At the front of a drone's spray lance a carbon tube ends, while the steel pressure pipe inside runs on to a quick coupler. This part bridges the gap and steadies the pipe. Distances count back from the coupler's rear face.

- Lance tube: 30 mm outside, 27 mm inside, ends at 165 mm; it can be held over up to 90 mm of its length.
- Pipe: 6 mm, on the same axis, with a hexagon 14 mm across flats in its last 14 mm. Its rear end has the same hexagon and must pass through from the front.
- Coupler: its rear face, 22 mm across, is drawn against this part by a G1/4 nut (thread 13.2 mm) at the lance's far end.
- Loads: 25 N of recoil rearward; 7 N of weight centred 130 mm ahead of the coupler's rear face.
- Sunlight, water and detergent. The lance points 6° down.
- 120 a year.

Weight is the enemy at the end of a lance, so the part is a hollow box on a sleeve. At 120 a year it is printed in PA12, which makes the hollow without a core; loose powder leaves through the end openings.

The sleeve is bored 30.2 mm and bonded over 85 mm of the tube. Between its 40 mm ribs it is 35 mm across. Just ahead of the tube's end, the weight makes 7 × 0.295 = 2.1 N·m on a ring of 35 by 27.2 mm, which is 0.8 MPa.

The box is 54 × 48 mm with 2 mm walls and 10 mm ends. Its front opening is 17 mm. The hexagon measures 16.2 mm over corners, so the pipe's rear end passes through, and the front hexagon then sits with 0.4 mm of play a side. That keeps the pipe central, and the coupler bears on the face round the opening.

The nut sets the ends' thickness. Its pull runs through the whole part, and 7 × 130 / 11 = 83 N of it is needed to keep the weight from tipping the coupler on its face. Reckoned as a round plate 47 mm across with a 17 mm hole, a 5 mm front end would be stressed by about 0.07 MPa for each newton, so it would reach PA12's yield of 48 MPa at 690 N. The nut gives that at 0.2 × 13.2 × 690 = 1,800 N·mm, or 1.8 N·m, which a spanner soon passes. Both ends are therefore 10 mm thick, which costs 17 g more and quarters the stress. A spanner can still pass the 7 N·m at which such an end yields, so the nut is set to 1 N·m with thread locker: that pulls with 380 N and puts 7 MPa on the front end.

The box also has a drain: with the lance pointing down, some 40 ml of water could otherwise stand behind the front end. It leaves by a 4 mm hole through the underside, 13 mm behind the coupler's rear face.

CAD program (build123d, mm):

```python
"""Lance head. A ribbed sleeve on the tube and a hollow block that steadies the pipe behind the coupler.
Z points forward from the sleeve's rear end, and Y up; the coupler's rear face lies on z = 250.
LANCE_S and HEAD_S are places along the whole lance; only their difference counts here."""

import math
from build123d import *

TUBE_WALL = 1.5
PRINT_PLAY = 0.2
LEAD_IN = 0.5
LANCE_D = 30
LANCE_S = (220, 1090)
HEAD_S, HEAD_SLEEVE_L, HEAD_SLEEVE_D, HEAD_L, HEAD_SECTION = 1005, 95, 40, 250, (54, 48)
HEAD_RIB_ZS, HEAD_RIB_W, HEAD_RIB_H, HEAD_WALL, HEAD_END = (0, 22, 44, 66, 88), 8, 2.5, 2, 10  # the ends carry the nut's pull, 380 N at 1 N m
HEAD_DRAIN_D, HEAD_DRAIN_BACK = 4, 13  # its place counts back from the coupler's rear face
X, Y, Z = Vector(1, 0, 0), Vector(0, 1, 0), Vector(0, 0, 1)
LOW = (Align.CENTER, Align.CENTER, Align.MIN)


def rod(at, way, d, length):
    return Solid.make_cylinder(d / 2, length, Plane(at, z_dir=way))


def outline(corners, plane=Plane.XY):
    """A face through corners (u, v) or (u, v, radius)."""
    points, arcs = [Vector(c[0], c[1]) for c in corners], []
    for k, (p, corner) in enumerate(zip(points, corners)):
        back, on = (points[k - 1] - p).normalized(), (points[(k + 1) % len(points)] - p).normalized()
        r, half = (corner[2] if len(corner) > 2 else 0), math.radians(back.get_angle(on)) / 2
        middle = p + (back + on).normalized() * (r / math.sin(half) - r) if r else p
        arcs.append((p + back * (r / math.tan(half)), middle, p + on * (r / math.tan(half))))
    edges = []
    for (a, m, b), following in zip(arcs, arcs[1:] + arcs[:1]):
        if (a - b).length > 1e-6:
            edges.append(Edge.make_three_point_arc(a, m, b))
        if (following[0] - b).length > 1e-6:
            edges.append(Edge.make_line(b, following[0]))
    face = Face(Wire(edges))
    return plane * (face if face.normal_at().Z > 0 else -face)


def turned(profile):
    """A piece turned about Z from its (r, z) outline."""
    with BuildPart() as piece:
        revolve(outline(profile, Plane.XZ), Axis.Z)
    return piece.part


PIPE_WAY = 17

(wide, high), floor, bore = HEAD_SECTION, LANCE_S[1] - HEAD_S, (LANCE_D + PRINT_PLAY) / 2
with BuildPart() as head:
    with BuildSketch(Plane.XY.offset(HEAD_SLEEVE_L)):
        RectangleRounded(wide, high, 12)
    extrude(amount=HEAD_L - HEAD_SLEEVE_L)
    chamfer(head.faces().filter_by(Axis.Z).edges(), 4)
    Cylinder(HEAD_SLEEVE_D / 2 - HEAD_RIB_H, HEAD_SLEEVE_L, align=LOW)
    add([rod((0, 0, z), Z, HEAD_SLEEVE_D, HEAD_RIB_W) for z in HEAD_RIB_ZS])
    add([rod((0, j * (high / 2 - 2), z), Y * j, 9, 6) for z in (HEAD_SLEEVE_L + 20, HEAD_L - 20) for j in (-1, 1)])
    add([rod((i * (wide / 2 - 2), 0, HEAD_L - 14), X * i, 9, 5) for i in (-1, 1)])
    with BuildSketch(Plane.XY.offset(HEAD_SLEEVE_L + HEAD_END)):
        RectangleRounded(wide - 2 * HEAD_WALL, high - 2 * HEAD_WALL, 12 - HEAD_WALL)
    extrude(amount=HEAD_L - HEAD_SLEEVE_L - 2 * HEAD_END, mode=Mode.SUBTRACT)
    add(turned([(0, 0), (bore + LEAD_IN, 0), (bore, LEAD_IN), (bore, floor), (bore - TUBE_WALL, floor), (bore - TUBE_WALL, HEAD_L - 20), (PIPE_WAY / 2, HEAD_L - 20), (PIPE_WAY / 2, HEAD_L), (0, HEAD_L)]), mode=Mode.SUBTRACT)
    add(rod((0, -high / 2 - 1, HEAD_L - HEAD_DRAIN_BACK), Y, HEAD_DRAIN_D, HEAD_WALL + 2), mode=Mode.SUBTRACT)

result = head.part
```
